This is the front half of a handheld remote; 6,000 a year. It stays dry apart from wet hands. x and z lie in the seam with the rear half, and depth runs forward from it.

Seam outline, right half, as corners (x, z, radius): (17, −152, 10), (21, −60, 60), (26, −40, 20), (78, 8, 11), (38, 20, 120).

- Rear half: 2.2 mm screws at (±58, 3) and (0, −144).
- Circuit board: front face at depth 7, 2.2 mm screws from behind at (±47, 2) and (0, −72). Keypad and display module fill the 5 mm before it.
- Display glass 67.6 × 14.6 at (0, −3).
- Keys 15 × 11 at (−22, −22) and (0, −22); 11 × 6 at (22, −18) and (22, −27).
- Stick, 20 mm body, at (0, −55).
- Battery holder 25 × 52, 12 deep, glued in at (0, −113).
- A face plate is glued on in front; its back has a gate mark at (0, 10), under 0.8 high.

The shell holds the board at the right depth and lets keys, stick and glass through. It is an ASA moulding, as it needs bosses, windows and a shaped outline in one piece.

The keypad and display end at depth 12. A 2 mm wall makes the shell 14 mm deep. The sides have 2° of draft, and the front edge is rounded to 4 mm for the hand.

Three 5 mm bosses end at depth 7 and carry the board. Three of 5.4 mm reach the seam for the rear half's screws. All have cored pilots of about 1.7 mm, so the small screws form their own threads.

The display window is 68 × 15 mm, 0.2 mm larger than the glass all round. The key windows leave 0.3 mm, so the keys don't rub. The stick has a 22 mm hole. A shallow pocket 0.8 mm deep takes the face plate's gate mark, so the plate lies flat for gluing.

The part in CadQuery (millimetres):

```python
"""Remote front. The seam is at y = 0, and depth runs forward along -y."""

import math
import cadquery as cq

PIN_DRAFT = 0.6
PILOT_22 = 1.7
PLAY = 0.3
FACE_GATE = (0, 10)
GATE_SINK = 0.8
REMOTE_OUTLINE = [(17, -152, 10), (21, -60, 60), (26, -40, 20), (78, 8, 11), (38, 20, 120)]
REMOTE_T = 14
REMOTE_WALL = 2
DISPLAY_Z, DISPLAY_W, DISPLAY_H, STICK_Z = -3, 68, 15, -55
KEYS = [(-22, -22, 15, 11), (0, -22, 15, 11), (22, -18, 11, 6), (22, -27, 11, 6)]  # x, z, width, height
REMOTE_BOARD_Y, REMOTE_BOARD_SCREWS = -7, [(-47, 2), (47, 2), (0, -72)]
REMOTE_SCREWS = [(-58, 3), (58, 3), (0, -144)]


def both_sides(half):
    return [*half, *((-x, z, r) for x, z, r in reversed(half))]


def neighbours(corners):
    points = [cq.Vector(x, z, 0) for x, z, _ in corners]
    return [(points[k - 1], p, points[(k + 1) % len(points)], corners[k][2]) for k, p in enumerate(points)]


def grown(corners, by):
    """The same outline, moved outward by so much."""
    moved = []
    for a, p, b, r in neighbours(corners):
        into, onward = (p - a).normalized(), (b - p).normalized()
        n, m = (cq.Vector(t.y, -t.x, 0) for t in (into, onward))
        q = p + (n + m) * (by / (1 + n.dot(m)))
        moved.append((q.x, q.y, r + by * math.copysign(1, into.cross(onward).z)))
    return moved


def outline(y, corners):
    """A closed wire of lines and corner arcs."""
    sketch = cq.Workplane("XZ", origin=(0, y, 0))
    for k, (a, p, b, r) in enumerate(neighbours(corners)):
        back, onward = (a - p).normalized(), (b - p).normalized()
        half = back.getAngle(onward) / 2
        reach = r / math.tan(half)
        start, end = p + back * reach, p + onward * reach
        middle = p + (back + onward).normalized() * (r / math.sin(half) - r)
        sketch = sketch.lineTo(start.x, start.y) if k else sketch.moveTo(start.x, start.y)
        sketch = sketch.threePointArc((middle.x, middle.y), (end.x, end.y))
    return sketch.close().val()


def lean_in(length, draft):
    return abs(length) * math.tan(math.radians(draft))


def prism(depth, corners, draft, edge):
    """An outline extruded forward from the seam; it narrows by the draft, and its far edge is rounded."""
    far = grown(corners, -lean_in(depth, draft))
    solid = cq.Solid.makeLoft([outline(0, corners), outline(-depth, far)], True)
    return cq.Workplane(obj=solid).faces("<Y").edges().fillet(edge)


def pin(start, end, d, at, draft=PIN_DRAFT):
    """A boss or hole of diameter d at start; it narrows by the draft."""
    return cq.Workplane(
        obj=cq.Solid.makeCone(
            d / 2,
            d / 2 - lean_in(end - start, draft),
            abs(end - start),
            cq.Vector(at[0], start, at[1]),
            cq.Vector(0, end - start, 0),
        )
    )


def pilot(mouth, end, d, at):
    """The cored hole for a thread-forming screw."""
    return pin(mouth, end, d + 0.15, at)


inside = REMOTE_WALL - REMOTE_T
window_y = inside + 0.5
window_depth = window_y + REMOTE_T + 1


def window(x, z, w, h, r):
    return (
        cq.Workplane("XZ", origin=(x, window_y, z))
        .rect(w, h)
        .extrude(window_depth)
        .edges("|Y")
        .fillet(r)
    )


shape = both_sides(REMOTE_OUTLINE)
front = prism(REMOTE_T, shape, 2, 4).cut(prism(REMOTE_T - REMOTE_WALL, grown(shape, -REMOTE_WALL), 2, 2))

for at in REMOTE_SCREWS:
    front = front.union(pin(inside - 1, 0, 5.4, at))
for at in REMOTE_BOARD_SCREWS:
    front = front.union(pin(inside - 1, REMOTE_BOARD_Y, 5, at))

for at in REMOTE_SCREWS:
    front = front.cut(pilot(1, inside, PILOT_22, at))
front = front.cut(
    cq.Workplane("XZ", origin=(0, REMOTE_BOARD_Y + 1, 0))
    .pushPoints(REMOTE_BOARD_SCREWS)
    .circle(PILOT_22 / 2)
    .extrude(REMOTE_BOARD_Y + 1 - (inside - 0.5))
)

front = front.cut(window(0, DISPLAY_Z, DISPLAY_W, DISPLAY_H, 3))
for x, z, w, h in KEYS:
    front = front.cut(window(x, z, w + 2 * PLAY, h + 2 * PLAY, h / 2 - 0.3 + PLAY))
front = front.cut(cq.Workplane("XZ", origin=(0, window_y, STICK_Z)).circle(22 / 2).extrude(window_depth))

front = front.cut(pin(-REMOTE_T, GATE_SINK - REMOTE_T, 6, FACE_GATE, 20))  # takes the vestige of the face's gate

result = front
```
